A keyed motor shaft, 6 mm in diameter with a 2 mm key, drives a small cup-type strain wave gear through this part. The shaft's shoulder and end screw hold it lengthwise.

It carries a flexible ball bearing with a 25 mm bore and 6 mm width, sold round with 0.02 mm of play. The bearing's outside sits 0.01 mm tight in the toothed sleeve, whose teeth must be lifted by 0.27 mm at two opposite lobes. Datum is the bearing's motor-side face, heights away from the motor. The bearing is pushed on from the motor side and must stop with its far face at 6 mm. Bolt heads begin at 13.6 mm, and the gear's mounting foot lies at -2.5 mm; stay between them.

Allow for 0.9 N m of input torque with losses, at 8,500 rpm, in grease. We will build 10,000 a year.

Two jobs meet here: gripping a 6 mm shaft and forming an exact oval. The key carries 0.9/0.003 = 300 N. I want a long bore for it, so a 14 mm hub runs 2.2 mm toward the motor and the bore is 9.7 mm long. The keyway is 1 mm deep, but the key stands only 0.8 mm out of the shaft. Over the 9.1 mm between the bore's chamfers, the pressure on it is 300/(0.8 x 9.1) = 41 MPa, which is light.

The oval's wave is 0.28 mm: 0.27 of lift, plus 0.02 of bearing play, less 0.01 for the two tight fits. A 1.5 mm collar at the far end stops the bearing at 6 mm. The round blank's motor-side edge has a 0.88 mm chamfer, of which 0.59 mm stays on the lobes as a lead-in, so that a round bearing starts on an oval.

I turn it from tempered 42CrMo4, mill the oval and broach the keyway straight through, in line with the long axis. Our grinders only do round work, so the oval stays finish-milled and is graded by measurement. Being one rigid piece, it needs a well-centred motor.

The model, in OpenSCAD:

```openscad
// Cup 14 cam. z points away from the motor, and the bearing's motor-side face, the brief's datum, lies at z = -1.5.

$fn = 96;
eps = 0.01;

BALL_PLAY = 0.02;  // in a flexible bearing as it is sold; the fits on both its rings take up half of that play or more
SNUG = 0.01;
FINE = 0.3;

// Flexspline and flexible bearing
module_size = 0.3;
lift = 0.9 * module_size;
cam_r = 25 / 2;
press = 0.01;
width = 6;
wave = lift + BALL_PLAY - (press + SNUG) / 2;  // the cam's: the bearing's play takes from the lift, and its two fits add to it

// Cup 14
foot = -4 + FINE;
mouth = -2;
hub_d = 14;
hub_bore = 6;
key_w = 2;
key_depth = 1;

CAM_SINK = 0.5;  // the wave generator's face lies this far inside the flexspline's mouth
// The collar that the flexible bearing is pressed against: thickness, and height over the cam's long axis
CAM_SHOULDER = 1.5;
CAM_LEDGE = 1.2;

// Lower and upper face of the flexible bearing
low = mouth + CAM_SINK;
high = low + width;

top = high + CAM_SHOULDER;
shoulder_r = cam_r + wave + CAM_LEDGE;
blank_r = cam_r + wave + FINE;
lead_in = wave + 2 * FINE;  // the blank's chamfer, which stays on the oval's lobes and starts inside the round bearing's bore

// The cam's curve about the mean radius r: long on x by the wave's height, short on y.
module oval(r) {
    scale([r + wave, r - wave]) circle(r = 1);
}

module hub() {
    translate([0, 0, foot])
        cylinder(h = FINE, r1 = hub_d / 2 - FINE, r2 = hub_d / 2);
    rotate_extrude()
        polygon([
            [0, foot], [hub_d / 2 - FINE, foot], [hub_d / 2, foot + FINE],
            [hub_d / 2, high + eps], [0, high + eps]
        ]);
}

// Nothing runs on the cam, and the shop grinds no ovals: it is finish-milled in tempered steel, then measured and graded
module bearing_seat() {
    h = high - low + eps;
    intersection() {
        translate([0, 0, low - eps])
            linear_extrude(height = h + 2 * eps)
                oval(cam_r + press / 2);
        translate([0, 0, low])
            cylinder(h = h, r1 = blank_r - lead_in, r2 = blank_r - lead_in + h);
    }
}

module shoulder() {
    rotate_extrude()
        polygon([
            [0, high], [shoulder_r, high], [shoulder_r, top - FINE],
            [shoulder_r - FINE, top], [0, top]
        ]);
}

module bore() {
    r = hub_bore / 2;
    rotate_extrude()
        polygon([
            [0, foot - eps], [r + FINE + eps, foot - eps], [r, foot + FINE],
            [r, top - FINE], [r + FINE + eps, top + eps], [0, top + eps]
        ]);
}

// DIN 6885 keyway for the motor's shaft, whose shoulder and end screw hold the cam lengthwise
module keyway() {
    translate([0, -key_w / 2, foot - 1])
        cube([hub_bore / 2 + key_depth, key_w, top - foot + 2]);
}

difference() {
    union() {
        hub();
        bearing_seat();
        shoulder();
    }
    bore();
    keyway();
}
```
